- A visible centre for a battery door's cap, which also backs the metal contact against the cells.
- All depths run outward from the cap's inner face, on the cap's axis.
- Contact: disc 14.6 mm across, from depth 0 to 0.3.
- Cap: front wall from depth 2.8 to 4.6, with a round hole of 12.3 mm. Behind the wall there is free room out to 10 mm radius.
- The cap is closed on the contact after this part goes in from behind. It must not fall out forward or rattle noticeably.
- Load: about 7 N outward from the battery spring.
- Dry, indoors, touched by hand.
- Two per product, 100,000 a year.

The cap and the contact can hold this part between them, so it needs no fastening. A flange 14.6 mm across matches the contact disc and cannot pass the 12.3 mm hole. It is 2.45 mm high in a 2.5 mm gap. The 0.05 mm left over lets the door close without squeezing it, and the contact can hardly move back.

The 12 mm stub passes the hole with 0.3 mm across and stands 2 mm proud of the front wall. Its top is slightly domed.

A solid plug would sink as it cools. I hollow it from behind and leave a roof of about 1.6 mm. The ring round the hollow, from 5 to 7.3 mm radius, bears on the contact. ABS is stiff enough for 7 N and can be moulded in its final colour. Every wall tapers from the flange, so the part draws straight from the mould.

CAD program (FreeCAD, mm):

```python
"""Cap button."""

import FreeCAD as App
import Part
from FreeCAD import Vector


def turned(points):
    """A profile of (radius, z), turned about Z."""
    outline = Part.makePolygon([Vector(r, 0, z) for r, z in points + points[:1]])
    return Part.Face(outline).revolve(Vector(0, 0, 0), Vector(0, 0, 1), 360)


def make_cap_button():
    """Its flange is shut in between the end cap and the contact, which it backs. Z runs outward from the contact's outer face, at depth 0.3."""
    return turned([(5, 0), (7.3, 0), (7.2, 2.45), (6, 2.45), (5.9, 5.5), (4, 6.1), (0, 6.3), (0, 4.7), (4.4, 4.3)])


result = make_cap_button()
Part.show(result)
```
